- Ends a delta robot's push rod and swings on a pin in a fork. 1,800 a year.
- Datum: the pin's centre. The pin lies along x, the rod along z; y is square to both.
- Fork: 13.1 mm between its ears, and its floor 13 mm from the pin.
- Pivot: two plain bushes, one from each side; 10 mm outside, 5.5 mm long including a 1 mm flange of 15 mm diameter.
- Rod: carbon tube 16 x 13 mm; it starts 41 mm from the pin.
- The rod swings 46° toward -y. Seen along the pin, with the rod upright, the obstacles there are the fork's corner at y = -13, z = 9 and a boss's corner at y = -20, z = 15.
- Load: 1.7 kN, push and pull, at high acceleration, so every gram counts.

It must be light, take 1.7 kN both ways and fold 46° past two corners. I turn it from 7075 bar and mill the eye.

The eye is 11 mm thick. With two 1 mm flanges that leaves 0.1 mm of play in the fork. It is 18 mm round with flats at 17 mm, and its 10 mm bore takes both bushes.

At full swing the fork's corner comes to 2.6 mm from the rod's axis and the boss's corner to 3.1 mm. A scoop of 20 mm radius on that side therefore cuts in to 2 mm from the axis, 19.5 mm up from the pin. What remains is about 11 x 10 mm, and 1.7 kN puts under 20 MPa on it, with about 30 MPa of bending on top because it lies 3 mm off the axis.

A spigot 12.8 mm across and 28 mm long is bonded into the tube with a 0.1 mm glue gap. The bond carries 1.7 kN / 1,126 mm² = 1.5 MPa. A 9 mm bore lightens the spigot.

The model, in FreeCAD:

```python
"""Rod end. The pin lies along x, the tube on +z. The scoop on -y clears the fork and the boss at full swing."""

from math import radians, sqrt, tan

import FreeCAD as App
import Part
from FreeCAD import Vector

DRILL_POINT = 140
LEAD_IN = 0.5
GLUE_GAP = 0.2  # on the diameter
PIVOT_BUSH = (8, 10, 5.5, 15, 1)  # bore, outside, length, flange, its thickness
EYE_R, EYE_T, EYE_FLATS = 9, 11, 17
ROD_D, ROD_END_L, ROD_FLAT_L, ROD_NECK_Z, ROD_HEAD_D = 16, 41, 32, 7, 21
SCOOP_R, SCOOP_WAIST, SCOOP_Z = 20, 2, 19.5
ROD_WALL, ROD_SPIGOT_L, ROD_END_BORE = 1.5, 28, 9
ROD_SPIGOT_D = ROD_D - 2 * ROD_WALL - GLUE_GAP
X, Y, Z = Vector(1, 0, 0), Vector(0, 1, 0), Vector(0, 0, 1)


def half_section(points):
    """The face that is revolved about Z, from its (diameter, z) corners."""
    corners = [Vector(d / 2, 0, z) for d, z in points]
    return Part.Face(Part.makePolygon(corners + corners[:1]))


def point_length(d):
    return d / 2 / tan(radians(DRILL_POINT / 2))


SCOOP_Y = -SCOOP_WAIST - SCOOP_R
ROD_END_TOP, ROD_HEAD_Z = ROD_END_L + ROD_SPIGOT_L, ROD_NECK_Z - (ROD_HEAD_D - ROD_D) / 2

end = half_section([(0, -EYE_R - 1), (ROD_HEAD_D, -EYE_R - 1), (ROD_HEAD_D, ROD_HEAD_Z), (ROD_D, ROD_NECK_Z), (ROD_D, ROD_END_L), (0, ROD_END_L)]).revolve(Vector(), Z, 360)

# the eye, with a flat on each side
flat_y = EYE_FLATS / 2
flat_z = -sqrt(EYE_R**2 - flat_y**2)
left, right = Vector(-ROD_D, -flat_y, flat_z), Vector(-ROD_D, flat_y, flat_z)
arc = Part.Arc(left, Vector(-ROD_D, 0, -EYE_R), right).toShape()
sides = Part.makePolygon([right, Vector(-ROD_D, flat_y, ROD_END_L), Vector(-ROD_D, -flat_y, ROD_END_L), left])
eye = Part.Face(Part.Wire([arc] + sides.Edges)).extrude(X * (2 * ROD_D))
end = end.common(eye)

# the cheeks run out at 45 degrees under the collar
for side in (-1, 1):
    points = [(EYE_T / 2, -ROD_D), (EYE_T / 2 + ROD_D, -ROD_D), (EYE_T / 2 + ROD_D, ROD_FLAT_L + ROD_D), (EYE_T / 2, ROD_FLAT_L)]
    corners = [Vector(side * x, -ROD_D, z) for x, z in points]
    cheek = Part.Face(Part.makePolygon(corners + corners[:1])).extrude(Y * (2 * ROD_D))
    end = end.cut(cheek)

spigot = Part.makeCylinder(ROD_SPIGOT_D / 2, ROD_SPIGOT_L, Vector(0, 0, ROD_END_L))
top_edge = max(spigot.Edges, key=lambda e: e.CenterOfMass.z)
end = end.fuse(spigot.makeChamfer(LEAD_IN, [top_edge])).removeSplitter()

end = end.cut(Part.makeCylinder(SCOOP_R, 2 * ROD_D, Vector(-ROD_D, SCOOP_Y, SCOOP_Z), X))

# the bush's hole, with a countersink on each side
bush_d, sink_d = PIVOT_BUSH[1], PIVOT_BUSH[1] + 2 * LEAD_IN
pin_hole = half_section([
    (0, -EYE_T / 2),
    (sink_d, -EYE_T / 2),
    (bush_d, -EYE_T / 2 + LEAD_IN),
    (bush_d, EYE_T / 2 - LEAD_IN),
    (sink_d, EYE_T / 2),
    (0, EYE_T / 2),
]).revolve(Vector(), Z, 360)
pin_hole.rotate(Vector(), Y, 90)
end = end.cut(pin_hole)

# the bore of the spigot, with the drill's point
bore = half_section([
    (0, ROD_END_TOP),
    (ROD_END_BORE, ROD_END_TOP),
    (ROD_END_BORE, ROD_END_L),
    (0, ROD_END_L - point_length(ROD_END_BORE)),
]).revolve(Vector(), Z, 360)
end = end.cut(bore)

result = end.removeSplitter()
Part.show(result)
```
